A large air cylinder pulls the bead-breaking arm of a tyre changer. This part closes its rod end and carries the whole cylinder on two pivots.

- Datum: where the upright pivot axis crosses the rod's axis; z toward the rod's end.
- Barrel: 190 mm outside, 180 mm bore, ending at z = -14. Its mouth is 182.5 mm for 17 mm. Eight M8 screws enter radially at z = -25.
- The piston stops at z = -47.
- Rod 20 mm, with a 20 x 23 x 20 bush, a 20 x 2.5 O-ring and a 20 x 28 x 5 wiper. Barrel seal: 172 x 5 O-ring.
- Pivots: 16 mm shoulder screws, 40 mm long with M12 ends, in 10 mm lugs that start 96 mm from the axis.
- Air enters at the side through an M10 fitting.
- 10 bar: the pivots share 25.1 kN; the barrel pulls with up to 25.4 kN.
- 1,000 a year.

Everything here is round or drilled, so I turn it from 6061-T6 bar, which is light and does not rust in damp air.

The pivots decide the outer part. Each carries 12.6 kN, centred 6 mm outside the head. Sunk 28 mm deep, the 16 mm shoulder loads the hole's mouth to 12,600/(16 x 28) + 6 x 12,600 x 20/(16 x 28²) = 149 MPa, well below yield. A 28 mm thick flange surrounds these holes.

The plug reaches 33 mm into the barrel. Its first step fills the wider mouth and takes the eight screws, each loaded with 25.4 / 8 = 3.2 kN in shear. The O-ring groove lies beyond them, in the true bore, so the seal never rubs over a screw hole.

Along the rod come the bush on the inside, then the O-ring, then the wiper at the outer face. The air port sits between two screws, and a 7 mm passage leads from it to the inner face.

The passage opens into a ring-shaped recess in the inner face, 2 mm deep and from 60 to 160 mm in diameter. At the start of a pull the piston rests with its flat face on the head's. On a plain face it would cover the hole, so 10 bar would act on a 7 mm circle only: 38 N, too little to count on against the friction of the piston's seal, until air seeped between the faces. From the recess, the air starts the piston with 17.3 kN. The piston still stops at z = -47, on the flat rings inside and outside the recess.

The part in CadQuery (millimetres):

```python
"""Breaker head."""

import cadquery as cq

PITCH = {4: 0.7, 5: 0.8, 6: 1, 8: 1.25, 10: 1.5, 12: 1.75, 14: 2, 16: 2, 20: 2.5}  # ISO coarse threads
BORE = 180
BARREL_D = 190
BARREL_TOP, PLUG, PLUG_SCREW, PLUG_SEAL, BIG_RING, TRUNNION_DEPTH = -14, 33, 11, 25, (172, 5), 28
MOUTH_D = 182.5
MOUTH = 17
ROD_BUSH, ROD_WIPER, ROD_SEAL_Z = (20, 23, 20), (20, 28, 5), -2
RECESS = (60, 160, 2)  # inner and outer diameter, depth


def drill(*steps):
    """A drilled hole with its 118 degree point, down from the origin, in steps (diameter, depth)."""
    points, z = [(0, 0)], 0
    for d, depth in steps:
        points += [(d / 2, z), (d / 2, -depth)]
        z = -depth
    points.append((0, z - 0.3 * steps[-1][0]))
    return cq.Workplane("XZ").polyline(points).close().revolve(360, (0, 0, 0), (0, 1, 0))


def tap(size, depth, start=0):
    """Steps of a blind thread, drilled three pitches deeper."""
    return (size, start + depth), (size - PITCH[size], start + depth + 3 * PITCH[size])


def radial(hole, angle, z=0):
    """Places a hole on the barrel's outside, pointing at the axis."""
    return (
        hole.rotate((0, 0, 0), (0, 1, 0), 90)
        .translate((BARREL_D / 2, 0, z))
        .rotate((0, 0, 0), (0, 0, 1), angle)
    )


BARREL_SCREWS = [22.5 + 45 * k for k in range(8)]
BARREL_PORT = 25 - BARREL_D / 2
PORT_FACE = 1 - BARREL_D / 2
PLUG_STEP = MOUTH_D / 2 - 0.1


def big_groove(r, z, root=BIG_RING[0], width=6.6):
    """Corners, from below, of the groove for a ring of 5 mm cord."""
    return (r, z - width / 2), (root / 2, z - width / 2), (root / 2, z + width / 2), (r, z + width / 2)


r, end, step, face = BORE / 2 - 0.1, BARREL_TOP - PLUG, BARREL_TOP - MOUTH + 0.5, -BARREL_TOP
bush, wiper = ROD_BUSH[1] / 2, ROD_WIPER[1] / 2

section = [
    (bush, end + 0.5), (bush + 0.5, end),
    # The recess spreads the air over the resting piston
    (RECESS[0] / 2, end), (RECESS[0] / 2, end + RECESS[2]), (RECESS[1] / 2, end + RECESS[2]), (RECESS[1] / 2, end),
    (r - 1, end), (r, end + 1),
    *big_groove(r, BARREL_TOP - PLUG_SEAL),
    (r, step), (PLUG_STEP, step), (PLUG_STEP, BARREL_TOP), (BARREL_D / 2, BARREL_TOP),
    (BARREL_D / 2, face - 1), (BARREL_D / 2 - 1, face),
    (wiper + 0.5, face), (wiper, face - 0.5),
    (wiper, face - ROD_WIPER[2]), (10.2, face - ROD_WIPER[2]),
    (10.2, ROD_SEAL_Z + 1.7), (12.1, ROD_SEAL_Z + 1.7), (12.1, ROD_SEAL_Z - 1.7), (10.2, ROD_SEAL_Z - 1.7),
    (10.2, end + ROD_BUSH[2]), (bush, end + ROD_BUSH[2]),
]
part = cq.Workplane("XZ").polyline(section).close().revolve(360, (0, 0, 0), (0, 1, 0))

trunnion = drill((16, TRUNNION_DEPTH), *tap(12, 21, TRUNNION_DEPTH))
for angle in (-90, 90):
    part = part.cut(radial(trunnion, angle))

screw = drill(*tap(8, 19))
for angle in BARREL_SCREWS:
    part = part.cut(radial(screw, angle, BARREL_TOP - PLUG_SCREW))

port = drill((18, BARREL_D / 2 + PORT_FACE), (10, 12), (8.5, 30))
part = part.cut(radial(port, 180))
part = part.cut(drill((7, -end)).rotate((0, 0, 0), (1, 0, 0), 180).translate((BARREL_PORT, 0, end)))

result = part
```
